- The back of a clamp that holds a vertical round ram on a sliding table.
- Datum: the table's face and the middle of the stud pattern.
- Table: eight M8 studs, 66 mm either side, at 30 and 52 mm above and below the middle.
- To be joined to it: two horizontal webs, 6.35 mm thick, with outer faces 74 mm above and below the middle; they hold an 82 mm sleeve between them.
- Sleeve axis: 54 mm in front of the table and 28 mm to the right, so 13 mm is free behind it.
- The ram must run parallel to the table after joining.
- Load: 1,023 N sideways, 1.03 m below the middle and 282 mm behind the table's face, and 38 kg of weight.
- Above a drip tray, oily. 30 a year.

The webs are welded on, so S235 plate is the plain choice. Welding pulls it out of flat, and the ram would then lean. I therefore laser cut it from thicker plate and mill the back after welding, down to 8 mm. That leaves 5 mm behind the sleeve.

The outline is 176 × 148 mm. The height puts the webs flush with its upper and lower edges, and the width leaves 22 mm outside the stud centres.

The side load twists the plate on its studs with 1,023 N × 1.03 m = 1.05 kN m. Over this pattern the outermost stud takes about 1.8 kN, or 1.9 with its direct share. The force's offset behind the table also pulls about 0.5 kN on each stud of one side. An M8 of class 8.8 tightened to 16 kN still grips 2.3 kN there at a friction of 0.15, so the joint holds without dowels, provided that the plate's back and the table are degreased before mounting. With oil between them, at 0.10, it would grip less than 1.6 kN and could slip. The holes are 9 mm.

The model, in CadQuery:

```python
"""Clamp plate, drawn lying on its back: z = 0 is the table's face, y points up and x to the right, from the middle of the stud pattern."""

import cadquery as cq

CLEARANCE = {3: 3.4, 4: 4.5, 5: 5.5, 6: 6.6, 8: 9.0, 12: 13.5}

CLAMP_WIDTH = 176
CLAMP_HEIGHT = 148
CLAMP_T = 8
CLAMP_BOLT_X = 66
CLAMP_BOLT_ZS = (-52, -30, 30, 52)

CLAMP_BOLTS = [(x, y) for x in (-CLAMP_BOLT_X, CLAMP_BOLT_X) for y in CLAMP_BOLT_ZS]

result = (
    cq.Workplane("XY")
    .box(CLAMP_WIDTH, CLAMP_HEIGHT, CLAMP_T, centered=(True, True, False))
    .edges("|Z")
    .fillet(1.5)
    .faces(">Z")
    .workplane(origin=(0, 0, CLAMP_T))
    .pushPoints(CLAMP_BOLTS)
    .hole(CLEARANCE[8])
)
```
